In a small dry slip clutch, this washer presses a friction lining against a pinion and must turn with the spindle. The spindle is 14 mm thick, with two flats 12.2 mm apart. The lining measures 26 mm outside and 14.2 mm inside. From the other side a disc spring presses with 1,500 N, and it touches only close to its 14.2 mm bore. The clutch slips at 10.5 N·m, half of it through this side. It stays free of grease. Only three a year are wanted.

The spring pushes near the bore, but the lining needs pressure over its whole width. The washer therefore has to be a stiff plate, and I make it 4 mm thick in C45. Its 26 mm outside diameter matches the lining.

It takes 5.25 N·m from the lining to the spindle through the two flats. On a 14 mm spindle each flat is 6.9 mm wide, so the couple at their edges is 5,250 / 6.9 = 760 N. The 4 mm thickness helps here too, as it gives those edges length to bear on.

The laser cuts the outline and the bore with its flats in one go. The bore is 14.2 mm, with 12.4 mm across the flats: 0.2 mm of play, enough for the washer to slide along the spindle as the linings wear. Tumbling then takes off the burr, which would otherwise score the lining.

The part in OpenSCAD (millimetres):

```openscad
// Clutch washer.

$fn = 96;

eps = 0.01;
cut_play = 0.2;
spindle_flats = 12.2;
clutch_d = 26;
clutch_bore = 14.2;
clutch_washer_t = 4;

module bore() {
    intersection() {
        circle(d = clutch_bore);
        square([spindle_flats + cut_play, clutch_d], center = true);
    }
}

module clutch_washer() {
    difference() {
        cylinder(d = clutch_d, h = clutch_washer_t);
        translate([0, 0, -eps])
            linear_extrude(clutch_washer_t + 2 * eps)
                bore();
    }
}

clutch_washer();
```
